One side of a robot's wrist is carried by a reducer, the other by this part, which turns with the wrist in a bearing in the fork. A drive shaft runs through its middle. All distances run outward along the bend axis from the wrist's centre.

- Wrist body: flat face at 34 mm, 30 mm pilot bore 6 mm deep with an O-ring at its mouth, M4 threads on a 54 mm circle.
- Fork bearing: 70 × 90 × 10, at 43–53 mm, fitted from the wrist side. Its outer ring floats.
- The 10 mm shaft has ball bearings 10 × 22 × 6 at 35–41 and 52–58 mm, and between them a 10 × 19 × 7 lip seal with its air side at 49 mm.
- A pulley turns from 60.5 mm outward, with a 20 mm hub.
- Radial load 500 N; swing ±130°.
- Grease on the wrist side, a dry belt outside.
- 300 a year.

The wrist and the shaft both turn round this axis, so all the seats must be concentric. The part is turned from aluminium 6061; 500 N on a 70 mm journal is a light load.

A 30 mm spigot enters the wrist body by 5 mm. The 70 mm journal runs from 34 to 53 mm, and a 76 mm shoulder stops the fork bearing's inner ring on the outside. That bearing needs no stop in the other direction, since its outer ring floats.

Inside, the bore steps from both ends. A 22 mm seat opens toward the wrist for the inner bearing, followed by a 19 mm bore for the seal. A lip of 15 mm bore stops the seal at 49 mm, and a second 22 mm seat opens outward. So the outer bearing stays on the dry side.

Four M4 × 30 screws pass through 22 mm of metal, between journal and bearing seats. Their heads end at 60 mm, just short of the pulley.

The model, in FreeCAD:

```python
"""Trunnion."""

import math

import FreeCAD as App
import Part
from FreeCAD import Vector

FIT = 0.04  # comes off every pilot and spigot
CLEARANCE = {3: 3.4, 4: 4.5, 5: 5.5, 6: 6.6, 8: 9, 10: 11}


def polar(radius, angle):
    return radius * math.cos(math.radians(angle)), radius * math.sin(math.radians(angle))


def ring(circle, count, start=0):
    return tuple(polar(circle / 2, start + 360 * k / count) for k in range(count))


def turned(profile):
    """A solid of revolution about the Z axis, from (diameter, height)."""
    points = [Vector(d / 2, 0, z) for d, z in profile]
    face = Part.Face(Part.makePolygon(points + points[:1]))
    return face.revolve(Vector(0, 0, 0), Vector(0, 0, 1), 360)


def broken(profile, size=0.5):
    """A turned profile (diameter, height) with a chamfer at each outside corner, or the one that a corner names."""
    points = [Vector(p[0] / 2, p[1], 0) for p in profile]
    sense = sum(a.cross(b).z for a, b in zip(points, points[1:] + points[:1]))
    out = []
    for k, here in enumerate(points):
        back = (points[k - 1] - here).normalize()
        on = (points[(k + 1) % len(points)] - here).normalize()
        chamfer_size = profile[k][2] if len(profile[k]) > 2 else size
        is_edge = here.x > 0 and chamfer_size and on.cross(back).z * sense > 0 and abs(on.dot(back)) < 0.1
        out += [here + back * chamfer_size, here + on * chamfer_size] if is_edge else [here]
    return [(round(2 * p.x, 3), round(p.y, 3)) for p in out]


SMALL_WIDTH = 6
SMALL_SEAT = 22 - 0.01  # The bore that grips the outer ring: K7.
BEARING_6814_BORE, BEARING_6814_WIDTH = 70, 10
BEARING_6814_JOURNAL = BEARING_6814_BORE + 0.015  # The shaft that grips the inner ring: m5
SEAL_SHAFT = (10, 19, 7)
SHAFT_BEARINGS = (35, 52)
CARTRIDGE_TOP = 58
SHAFT_SEAL_Z = 49
J5_BEARING_Y = 43
WRIST_SIDE = 34
TRUNNION_PILOT, TRUNNION_Z = 30, (29, WRIST_SIDE, J5_BEARING_Y + BEARING_6814_WIDTH, 56)
TRUNNION_SCREWS = ring(54, 4)
BEARING_LAND, CARTRIDGE_NOSE = 19, 30  # shoulder for the outer rings of the small bearings
SEAL_STOP = [(BEARING_LAND, SHAFT_SEAL_Z + 2), (15, SHAFT_SEAL_Z + 2, 0.3),
             (15, SHAFT_SEAL_Z, 0.3), (SEAL_SHAFT[1], SHAFT_SEAL_Z)]
BEARING_SEATS = [(SMALL_SEAT, CARTRIDGE_TOP), (SMALL_SEAT, SHAFT_BEARINGS[1]),
                 (BEARING_LAND, SHAFT_BEARINGS[1], 0.3), *SEAL_STOP,
                 (SEAL_SHAFT[1], SHAFT_BEARINGS[0] + SMALL_WIDTH, 0.3),
                 (SMALL_SEAT, SHAFT_BEARINGS[0] + SMALL_WIDTH), (SMALL_SEAT, TRUNNION_Z[0])]
TRUNNION = [(TRUNNION_PILOT - FIT, TRUNNION_Z[0]), (TRUNNION_PILOT - FIT, TRUNNION_Z[1]),
            (BEARING_6814_JOURNAL, TRUNNION_Z[1], 1), (BEARING_6814_JOURNAL, TRUNNION_Z[2]),
            (BEARING_6814_BORE + 6, TRUNNION_Z[2]), (BEARING_6814_BORE + 6, TRUNNION_Z[3]),
            (CARTRIDGE_NOSE, TRUNNION_Z[3]), (CARTRIDGE_NOSE, CARTRIDGE_TOP),
            *BEARING_SEATS]

trunnion = turned(broken(TRUNNION))
for x, y in TRUNNION_SCREWS:
    hole = Part.makeCylinder(CLEARANCE[4] / 2, TRUNNION_Z[3] - WRIST_SIDE, Vector(x, y, WRIST_SIDE))
    trunnion = trunnion.cut(hole)

result = trunnion
Part.show(result)
```
